- Closes each end of a magnet rotor and provides metal that can be removed to balance it. Datum: the face toward the rotor core, in mm.
- Shaft: steel, 22.00 across. The ring must stay tight on it without a key, up to about 125 °C.
- Core: pegs 0.3 high stand out of its end within a diameter of 32.2. Outside 33.4 the end is flat, with magnets out to 43.7.
- A glass band, wound at 43.7 across, runs 2.5 over the ring's edge and is bonded to it.
- At the front end, a shaft collar 26 across bears on the ring's other face, 4.6 from the datum.
- It must not short the magnets' flux at their ends.
- Speed 4050 rpm. Needed: 16,000 a year, preferably one part for both ends.

Steel would lead flux round the magnets' ends, so the ring is aluminium. Aluminium grows more than the shaft when hot, and that sets the fit.

With a 21.93 mm bore, the interference is 0.07 mm cold. At 100 K above room temperature it loses about 22 × 100 × 12 × 10⁻⁶ = 0.026 mm, so 0.044 mm remains. The strain, 0.07 / 22 × 71 GPa, gives about 226 MPa. 7075-T6 carries about twice that, while a common 6082 would be near its yield.

The outside is 43.7 mm, level with the magnets, so the band runs on smoothly. A recess 0.4 mm deep clears the core's pegs.

Both faces have the same recess, so the ring fits either way round and at either end. On the far side the collar bears on the recess floor. It is turned and parted off from tube, 5 mm long.

CAD program (OpenSCAD, mm):

```openscad
// Balance ring.

$fn = 96;

LEAD_IN = 0.5;
CORE_FLATS = 35.7;
CORE_SEAT_D = 22;
MAGNET_T = 4;
ROTOR_D = CORE_FLATS + 2 * MAGNET_T;
RING_T = 5;
RING_BORE = CORE_SEAT_D - 0.07;
RING_RECESS_D = 33.4;
RING_RECESS = 0.4;  // clears the interlocks

outer = ROTOR_D / 2;
bore = RING_BORE / 2;
recess = RING_RECESS_D / 2;
face = [
    [bore, RING_RECESS + LEAD_IN],
    [bore + LEAD_IN, RING_RECESS],
    [recess - RING_RECESS, RING_RECESS],
    [recess, 0],
    [outer - LEAD_IN, 0],
    [outer, LEAD_IN]
];

rotate_extrude()
    polygon(concat(
        face,
        [for (i = [len(face) - 1 : -1 : 0]) [face[i][0], RING_T - face[i][1]]]
    ));
```
